Close the underside of an unmanned helicopter between its rear shells and the canopy's lower edge, with a piece that comes off downward for work on the motor. Datum: mast axis at ground level, x forward, y left, z up, in mm.

The rear shells end at x −147. The canopy's edge runs from z 290 at x −117 through 279 at x 0 and 277 at x 136 to 275 at x 253, where it turns down across the belly; its half width there is about 85, 92, 85 and 59. The hull's keel is at z 251 between x 0 and 135.

Four rubber buffers with M3 threads end at (−128, ±12, 267) and (211, ±12, 258). The rear pair's faces lean 8° and the front pair's 14°, in opposite senses. Skid clamps pass at x −144 to −113 outside y ±44, and at x 193 to 229 outside ±49.

The motor, 56 across at x 70, blows up to 140 W of heat down through four 11 mm vents. Rain gets in from above. 100 a year.

The pan carries only air loads and its own weight, so I form it from 1.6 mm ABS, like any shallow tray at this volume, and trim it on the router. It follows the hull's curve and stops a few millimetres below the canopy's edge, so the canopy can come off without touching it.

The buffers' faces lean, so each screw gets its own flat formed seat, 10 mm across and square to its buffer. The holes are 4 mm for M3; with the rubber behind them the sheet can grow in the heat.

Notches with 5.5 mm corners clear the skid clamps. They leave the pan 72 mm wide at the rear pair and 86 mm at the front, enough for the screws at y ±12.

Under the motor I cut seven slots, 8 mm wide and 88 mm long, 16 mm apart. They open about 4,800 mm², nearly thirteen times the motor's own vents, so the pan does not choke the flow. They also drain the hull.

The part in CadQuery (millimetres):

```python
"""Belly pan."""

import math
import cadquery as cq

SKID_D = 14
SKID_CORNERS = (-167, 272)
LEG_X = (-126, 205)
LEG_Z = 283
LEG_RISE = LEG_Z - SKID_D / 2
MEMBER_FEET = (-1, -10.5)
MEMBER_HOLE_Y = 12
WALL = 1.6
HULL = [
    (-1150, 482, (2, 481.6), (4, 480.6), (5.5, 479), (6.5, 477), (7, 474), (6.8, 472), (5.5, 469), (3, 467), 466),
    (-1141, 496, (4, 495.4), (8, 493.5), (11.5, 490), (14, 484), (14.5, 476), (14.5, 468), (13, 460), (7, 455), 454),
    (-1120, 507, (5, 506.4), (11, 504), (16, 499), (19, 491), (20, 478), (20, 467), (19, 455), (10, 447), 446),
    (-1085, 517, (6, 516.4), (12, 514), (18, 508), (22, 499), (23, 480), (23, 467), (22, 452), (12, 442), 441),
    (-1045, 524, (6, 523.4), (12, 521), (18, 515), (23, 503), (24, 481), (24, 467), (23, 451), (12, 439), 438),
    (-1005, 509, (6, 508.4), (13, 507), (19, 503), (25, 495), (27, 481), (27, 467), (26, 451), (13, 436), 435),
    (-960, 504, (7, 503.4), (14, 502), (21, 499), (28, 492), (30, 481), (30, 467), (29, 451), (14, 434), 433),
    (-800, 510, (8, 509.4), (15, 508), (22, 505), (31, 496), (33, 480), (33, 466), (32, 451), (15, 432), 431),
    (-650, 522, (8, 521.4), (16, 520), (24, 517), (35, 506), (36, 480), (36, 464), (35, 450), (17, 428), 427),
    (-500, 528, (9, 527.4), (19, 526), (29, 523), (43, 511), (45, 470), (45, 453), (44, 436), (21, 409), 407),
    (-410, 535, (10, 534.2), (23, 532), (36, 527), (54, 511), (57, 458), (57, 440), (55, 420), (27, 383), 381),
    (-310, 558, (12, 557), (29, 548), (47, 540), (70, 517), (74, 446), (74, 432), (72, 404), (38, 349), 346),
    (-255, 570, (15, 569), (33, 560), (55, 554), (80, 532), (84, 439), (86, 428), (83, 390), (50, 320), 316),
    (-190, 582, (19, 581), (40, 572), (63, 566), (90, 544), (94, 436), (100, 421), (91, 332), (63, 283), 278),
    (-110, 592, (25, 590), (47, 578), (73, 574), (100, 548), (103, 432), (112, 415), (97, 306), (71, 266), 261),
    (0, 598, (42, 595), (57, 577), (78, 573), (105, 546), (108, 426), (118, 407), (100, 290), (75, 256), 251),
    (70, 591, (30, 588), (51, 568), (77, 563), (104, 541), (108, 422), (118, 402), (99, 288), (73, 256), 251),
    (135, 573, (24, 571), (45, 558), (73, 553), (101, 532), (105, 416), (114, 398), (94, 288), (67, 256), 251),
    (220, 547, (22, 545), (41, 540), (65, 533), (90, 511), (97, 407), (106, 391), (82, 294), (57, 260), 255),
    (290, 519, (20, 517), (37, 513), (56, 506), (81, 482), (87, 402), (94, 388), (72, 308), (47, 274), 269),
    (360, 490, (17, 488), (31, 484), (47, 474), (68, 450), (73, 397), (78, 385), (61, 318), (38, 280), 275),
    (430, 459, (14, 457), (24, 452), (35, 441), (50, 418), (54, 390), (56, 380), (45, 326), (28, 291), 286),
    (490, 428, (9, 426), (16, 421), (23, 412), (31, 396), (34, 381), (34, 372), (28, 333), (16, 304), 300),
    (525, 398, (6, 396), (10, 392), (14, 386), (18, 378), (19, 370), (19, 363), (16, 345), (9, 330), 327),
    (546, 371, (2, 370.6), (3.5, 369.6), (5, 368), (6, 366), (6.5, 363), (6.3, 361), (5, 357), (3, 354), 353),
]
HULL_SPAN = (-200, HULL[-1][0])
BLEND = (0.42, 0.42, 0.33, 0.15, 0.1, 0.2, 0.18, 0.33)  # how far each crease is rounded, as a share of the facets beside it
SEAM = [(10, 615), (-33, 543), (-183, 301), (-117, 289), (0, 278), (136, 276), (252, 274), (252, 230)]
SEAM_GAP = 1.2
SEAT_SLOPE = 22
PAN_END, PAN_DROP, PAN_HOLE, PAN_SEAT = -147, 2.7, 4, 10
LEG_NOTCHES = [(-160, -106, 36), (187, 232, 43)]
OUTLET_X, OUTLET_W, OUTLET_PITCH, OUTLETS = (30, 110), 8, 16, 7  # slots in the pan let the motor's air out, and drain the hull
BUFFER_H = 15


def between(rows, x):
    """The row at x, on curves through the given rows that never overshoot them."""
    k = max(i for i in range(len(rows) - 1) if rows[i][0] <= x or i == 0)

    def rate(i):
        i = min(max(i, 0), len(rows) - 2)
        return [(b - a) / (rows[i + 1][0] - rows[i][0]) for a, b in zip(rows[i], rows[i + 1])]

    def slope(i):
        return [2 * p * q / (p + q) if p * q > 0 else 0 for p, q in zip(rate(i - 1), rate(i))]

    h = rows[k + 1][0] - rows[k][0]
    t = (x - rows[k][0]) / h
    return [(1 + 2 * t) * (1 - t) ** 2 * a + t * (1 - t) ** 2 * h * p + t * t * (3 - 2 * t) * b + t * t * (t - 1) * h * q
            for a, b, p, q in zip(rows[k], rows[k + 1], slope(k), slope(k + 1))]


def corners(x):
    """The hull's creases at x from ridge to keel, as (half width, height)."""
    r = between([(s[0], 0, s[1], *(v for p in s[2:-1] for v in p), 0, s[-1]) for s in HULL], x)
    return [cq.Vector(w, z) for w, z in zip(r[1::2], r[2::2])]


def poles(x, wall=0):
    """The control points of the hull's section, six a crease; with wall, those of its inside. They run on past the centre plane."""
    c = corners(x)
    if not wall:
        ends = [c[0] + (c[0] - c[1]) * (2 / c[1].x), *((a + b) / 2 for a, b in zip(c[1:-2], c[2:-1])), c[-1] + (c[-1] - c[-2]) * (2 / c[-2].x)]
        out = ends[:1]
        for before, crease, after, end, share in zip(c, c[1:], c[2:], ends[1:], BLEND):
            a, b = crease + (before - crease) * share, crease + (after - crease) * share
            out += [(out[-1] + a) / 2, a, crease, b, (b + end) / 2, end]
        return out
    here, ahead, behind = poles(x), poles(x + 0.5), poles(x - 0.5)
    wide, middle, high = max(p.x for p in c), (c[0].y + c[-1].y) / 2, (c[0].y - c[-1].y) / 2
    steps, share, out = [(b - a).normalized() for a, b in zip(here, here[1:])], min(max((wide - 10) / 12, 0), 1), []
    for k, p in enumerate(here):
        sides = steps[max(k - 1, 0):k + 1]
        along = sum(sides, cq.Vector()).normalized()
        inward = cq.Vector(along.y, -along.x)
        thick = wall * min(math.hypot(1, (ahead[k] - behind[k]).dot(inward)), 1.8)
        offset = p + inward * (thick * (3 - along.dot(sides[0])) / 2)
        shrunk = p - cq.Vector(p.x / wide, (p.y - middle) / high) * thick
        out.append(offset * share + shrunk * (1 - share))
    for end, beside in ((0, 1), (-1, -2)):
        out[end] += (out[end] - out[beside]) * ((out[end].x + 2 + wall) / (out[beside].x - out[end].x))
    return out


def bspline(p):
    """The cubic curve with seven control points and evenly spaced knots, drawn through its points at the knots."""
    through = [p[0], (p[1] * 3 + p[2] * 7 + p[3] * 2) / 12, (p[2] + p[3] * 4 + p[4]) / 6, (p[3] * 2 + p[4] * 7 + p[5] * 3) / 12, p[6]]
    return cq.Edge.makeSpline(through, tangents=[(p[1] - p[0]) * 3, (p[6] - p[5]) * 3],
                              parameters=[0.0, 1.0, 2.0, 3.0, 4.0], scale=False)


def section(x, wall=0):
    """The right half of the hull's section, one curve a crease."""
    points = [cq.Vector(x, -p.x, p.y) for p in poles(x, wall)]
    return [bspline(points[k:k + 7]) for k in range(0, len(points) - 1, 6)]


def half_width(x, z):
    """How far the hull's side stands from the centre plane."""
    widths = []
    for station in (x // 2 * 2, x // 2 * 2 + 2):
        curve, low, high = section(station)[next(k for k, p in enumerate(poles(station)[6::6]) if p.y < z)], 0, 4
        for _ in range(16):
            t = (low + high) / 2
            low, high = (t, high) if curve.positionAt(t, mode="parameter").z > z else (low, t)
        widths.append(-curve.positionAt(t, mode="parameter").y)
    return widths[0] + (widths[1] - widths[0]) * (x % 2) / 2


def hull(x0, x1, wall=0):
    """The right half of the hull as a solid; with wall, the room inside it."""
    run = [0]
    for x in range(x0, x1):
        step = min(3 + 0.14 * min(x - x0, x1 - x), 24)  # sections lie close at the ends and where the shape turns
        run.append(run[-1] + math.hypot(1, max((b - a).Length for a, b in zip(corners(x), corners(x + 1)))) / step)
    count = round(run[-1])
    stations = []
    for k in range(count):
        s = run[-1] * k / count
        i = max(j for j, r in enumerate(run[:-1]) if r <= s)
        stations.append(x0 + i + (s - run[i]) / (run[i + 1] - run[i]))
    stations.append(x1)
    curves = [section(x + wall * (max(1 - (x - x0) / 30, 0) ** 3 - max(1 - (x1 - x) / 30, 0) ** 3), wall) for x in stations]
    return cq.Solid.makeLoft([cq.Wire.assembleEdges([*c, cq.Edge.makeLine(c[-1].endPoint(), c[0].startPoint())]) for c in curves])


def seat(d, wall=0):
    """A flat, formed seat for a screw's head."""
    floor = d / 2 + wall * math.tan(math.radians(SEAT_SLOPE / 2))
    return cq.Solid.makeCone(floor, floor + 12 / math.tan(math.radians(SEAT_SLOPE)), 12, cq.Vector(0, 0, wall), cq.Vector(0, 0, -1))


def seam_height(x):
    """The seam along the canopy's lower edge."""
    (x0, z0), (x1, z1) = next(pair for pair in zip(SEAM[2:], SEAM[3:]) if x <= pair[1][0])
    return z0 + (z1 - z0) * (x - x0) / (x1 - x0)


def pan_form(wall):
    """The right half of the body that the belly pan is formed to, with flat seats for its screws; with wall, of the forming tool."""
    x0, x1, low, high = PAN_END - 5, SEAM[-1][0] + 5, 245, 301
    side = cq.Workplane("XZ").polyline([(x0, low), (x1, low), (x1 + 10, high), (x0 - 10, high)]).close().extrude(140)
    body = cq.Workplane(obj=hull(*HULL_SPAN, wall)).intersect(side)
    for place in pan_seats():
        if place.toTuple()[0][1] < 0:
            body = body.cut(seat(PAN_SEAT, wall).moved(place))
    return body


def pan_outline():
    """Where the right half of the belly pan is trimmed, as an upright block."""
    xs = [round(PAN_END + SEAM_GAP + (SEAM[-1][0] - PAN_END - SEAM_GAP) * k / 10, 1) for k in range(11)]
    edge = [(x, -half_width(x, seam_height(x) - PAN_DROP)) for x in xs]
    return (
        cq.Workplane("XY", origin=(0, 0, 240))
        .spline(edge)
        .lineTo(xs[-1], 5)
        .lineTo(xs[0], 5)
        .close()
        .extrude(60)
    )


def pan_notch(x0, x1, y, out=100):
    return (
        cq.Workplane("XY", origin=((x0 + x1) / 2, -(y + out) / 2, 240))
        .rect(x1 - x0, out - y)
        .extrude(60)
        .edges("|Z")
        .fillet(5.5)
    )


def pan_seats():
    """Where the pan's screws enter it, under the crossmembers; each z points inward."""
    return [member_place(k) * cq.Location((0, s * MEMBER_HOLE_Y, foot - BUFFER_H - WALL)) for k, foot in enumerate(MEMBER_FEET) for s in (-1, 1)]


def member_place(k):
    """The plane of the rear (0) or front (1) crossmember."""
    return cq.Location((LEG_X[k], 0, LEG_Z), (0, 1, 0), math.degrees(math.atan2(LEG_X[k] - SKID_CORNERS[k], LEG_RISE)))


trim = pan_outline()
for notch in LEG_NOTCHES:
    trim = trim.cut(pan_notch(*notch))

pan = pan_form(0).intersect(trim).cut(pan_form(WALL)).mirror("XZ", union=True)

outlets = (
    cq.Workplane("XY", origin=(sum(OUTLET_X) / 2, 0, 240))
    .rarray(1, OUTLET_PITCH, 1, OUTLETS)
    .slot2D(OUTLET_X[1] - OUTLET_X[0] + OUTLET_W, OUTLET_W)
    .extrude(30)
)
pan = pan.cut(outlets)

for place in pan_seats():
    x, y, z = place.toTuple()[0]
    pan = pan.cut(cq.Workplane("XY", origin=(x, y, z - 5)).circle(PAN_HOLE / 2).extrude(10))

result = pan
```
